When a robot's base axis overruns, a cast aluminium lug on the turning part strikes this piece, which stands upright in the fixed base.

- Datum: floor of a blind-ended socket in the aluminium base, bore 28 mm, 70 mm deep. A hole for an M10 screw passes the 10 mm floor from below.
- The lug travels at a radius of 148 mm and meets it between 130 and 144 mm above the datum, through a rubber sleeve of 27.5 mm bore that grips it from 119 to 144 mm.
- The turning part passes overhead at 148 mm.
- Drive at full torque, 1,225 N m: no lasting bend.
- Full-speed overrun, 670 J: it may bend up to about 30° but not break, and must spare the castings.
- Replaced with hand tools.
- 600 a year, plus spares.

This piece has to be strong enough for the motor and soft enough to save the castings, so a ductile steel suits it and a hardened one doesn't. I use S355 round bar, turned to 27.9 mm for a sliding fit in the socket.

At full drive torque the lug pushes with 1,225 / 0.148 = 8.3 kN, 67 mm above the socket's mouth. That gives 555 N m and 260 MPa, below yield. In an overrun the full section yields at about 1,250 N m, and about 31° of bend takes up 1,250 × 0.536 = 670 J.

The length is 145 mm: past the lug's lower edge by 15 mm, and 3 mm short of the part overhead. An M10 thread, 17 mm deep, in the lower end takes the holding screw. It ends far below the socket's mouth, so the bending section stays solid. Chamfers of 1 mm lead the pin into the socket and the sleeve onto the pin.

The part in CadQuery (millimetres):

```python
"""Stop pin."""

import cadquery as cq

PITCH = {3: 0.5, 4: 0.7, 5: 0.8, 6: 1, 8: 1.25, 10: 1.5, 12: 1.75, 16: 2}
J1_STOP = dict(d=28, play=0.1, foot=60, top=205, m=10)


def tapped(m, depth):
    """A blind thread at its major diameter, over its tap drill."""
    core, drilled = round(m - PITCH[m], 1), depth + 2 * PITCH[m]
    return (
        cq.Workplane("XZ")
        .polyline([
            (0, 0),
            (m / 2, 0),
            (m / 2, -depth),
            (core / 2, -depth),
            (core / 2, -drilled),
            (0, -drilled - 0.3 * core),
        ])
        .close()
        .revolve(360, (0, 0, 0), (0, 1, 0))
    )


STOP_PIN_D = J1_STOP["d"] - J1_STOP["play"]
STOP_PIN_LENGTH = J1_STOP["top"] - J1_STOP["foot"]

pin = (
    cq.Workplane("XY")
    .circle(STOP_PIN_D / 2)
    .extrude(STOP_PIN_LENGTH)
    .edges("%CIRCLE")
    .chamfer(1)
    .cut(tapped(J1_STOP["m"], 17).rotate((0, 0, 0), (1, 0, 0), 180))
)

result = pin
```
